- Holds a printer's mains inlet, main switch and network socket, so that they stay wired when the rear panel is taken off.
- Datum: x from the printer's left side, y from its front, z from its underside. Places are (x, z), seen from the front.
- Frame: a 30 mm tube post ends at x 31.5; cross tubes leave z 31.5 to 570 free. Tube corners have a 3 mm radius. The rear panel lies on the tubes' rear faces, at y 838.5, with a window from x 57 to 133 and z 75 to 295.
- Inlet at (95, 110): body 40 x 28 mm, flange 3 mm thick, M3 screws 50 mm apart.
- Network socket at (95, 180): 22 mm barrel.
- Main switch at (95, 260): 22 mm barrel, with a key 3 mm wide that reaches 12.6 mm above its centre.
- Two cable bundles, 16 and 12 mm thick, climb its inner face at x 88 and 114 and are tied at z 400 and 480.
- Pushing or pulling the mains plug: allow 100 N.
- 60 a year.

The devices must stay put without the rear panel, so they need a plate that belongs to the frame. I bend it from 1.5 mm DC01, laser-cut, weld it to the post and both cross tubes, and powder coat it with them.

The face is 110.5 mm wide and fills the 538.5 mm between the cross tubes. Its lower half carries the devices and its upper half backs the climbing cables. It lies 3 mm in front of the tubes' rear faces. There its edge meets the flat of the post and not the rounded corner, and the inlet's 3 mm flange ends level with the tubes.

The right edge is free, so it has a 15 mm flange. At the inlet's cut-out this raises the section modulus from about 23 to 97 mm³. The plug's 100 N, taken by the two ends alone, gives 100 x 78.5 x 460 / 538.5 = 6,700 N mm, or about 70 N/mm².

The inlet's cut-out is 41 x 29 mm, with holes for M3 clinch nuts. Their centres lie 4.5 mm from the cut-out's edge, 0.3 mm less than such nuts usually need, so a close-fitting steel block fills the cut-out while they are pressed in, and keeps its edge from bulging toward the inlet. A cut-out 40.4 mm wide would do without the block, but leave the inlet's body only 0.2 mm a side, less the paint. The round devices get 22.5 mm holes, and a notch above the switch's hole stops it turning.

The model, in build123d:

```python
"""Connector plate."""

from build123d import *

D = 840
T = 1.5
TUBE = 30
TUBE_R = 3
INLET, ISOLATOR, NETWORK = (95, 110), (95, 260), (95, 180)  # on a plate in the frame, behind a window of the rear panel
CONNECTOR_X = 142
CONNECTOR_Y = D - T - TUBE_R
LINER_Z = (T + TUBE, 600)
MID = LINER_Z[1] - TUBE / 2
CLINCH_HOLE = {3: 4.2, 4: 5.4, 5: 6.4}
X, Y, Z = Vector(1, 0, 0), Vector(0, 1, 0), Vector(0, 0, 1)
AXES = {"x": X, "y": Y, "z": Z}
CUT = Mode.SUBTRACT


def about(middle, size):
    return middle - size / 2, middle + size / 2


def shifted(places, by):
    return [(u + by[0], v + by[1]) for u, v in places]


def raise_sketch(axis, sketch, span, mode=Mode.ADD):
    """Extrudes a sketch along an axis, between two levels."""
    plane = {"x": Plane.YZ.offset(min(span)), "y": Plane.XZ.offset(-min(span)), "z": Plane.XY.offset(min(span))}[axis]
    extrude(plane.location * sketch, amount=max(span) - min(span), dir=AXES[axis], mode=mode)


def pad(axis, size, r, places, span, mode=Mode.ADD):
    """Rectangles with round corners."""
    with BuildSketch(mode=Mode.PRIVATE) as outline:
        with Locations(*places):
            RectangleRounded(*size, r) if r else Rectangle(*size)
    raise_sketch(axis, outline.sketch, span, mode)


def rod(axis, d, places, span, mode=Mode.ADD):
    with BuildSketch(mode=Mode.PRIVATE) as outline:
        with Locations(*places):
            Circle(d / 2)
    raise_sketch(axis, outline.sketch, span, mode)


def drill(axis, d, places, span):
    rod(axis, d, places, span, CUT)


def fold(axis, corners, span, t=T, r=None):
    """Bent sheet. The corners run along one face, with the metal on their left; r is the inside radius, t if left out."""
    r = r or t
    near = [Vector(c) for c in corners]
    lefts = [Z.cross(b - a).normalized() for a, b in zip(near, near[1:])]
    mitres = [(a + b) / (1 + a.dot(b)) for a, b in zip(lefts, lefts[1:])]
    far = [p + way * t for p, way in zip(near, [lefts[0], *mitres, lefts[-1]])]
    with BuildSketch(mode=Mode.PRIVATE) as section:
        Polygon(*((p.X, p.Y) for p in near + far[::-1]), align=None)
        for p, q, a, b in zip(near[1:], far[1:], lefts, lefts[1:]):
            outer, inner = (p, q) if a.cross(b).Z > 0 else (q, p)
            fillet(section.vertices().sort_by_distance(inner)[0], r)
            fillet(section.vertices().sort_by_distance(outer)[0], r + t)
    raise_sketch(axis, section.sketch, span)


INLET_HOLES = [(x, INLET[1]) for x in about(INLET[0], 50)]

face = (CONNECTOR_Y - T, CONNECTOR_Y)
with BuildPart() as plate:
    fold("z", [(CONNECTOR_X, CONNECTOR_Y - 15), (CONNECTOR_X, CONNECTOR_Y), (T + TUBE, CONNECTOR_Y)], (LINER_Z[0], MID - TUBE / 2))
    pad("y", (41, 29), 2, [INLET], face, CUT)  # a steel block fills it while the clinch nuts are pressed in
    drill("y", CLINCH_HOLE[3], INLET_HOLES, face)
    drill("y", 22.5, [ISOLATOR, NETWORK], face)
    pad("y", (3.2, 4), 0, shifted([ISOLATOR], (0, 10.85)), face, CUT)  # 22 hole

result = plate.part
```
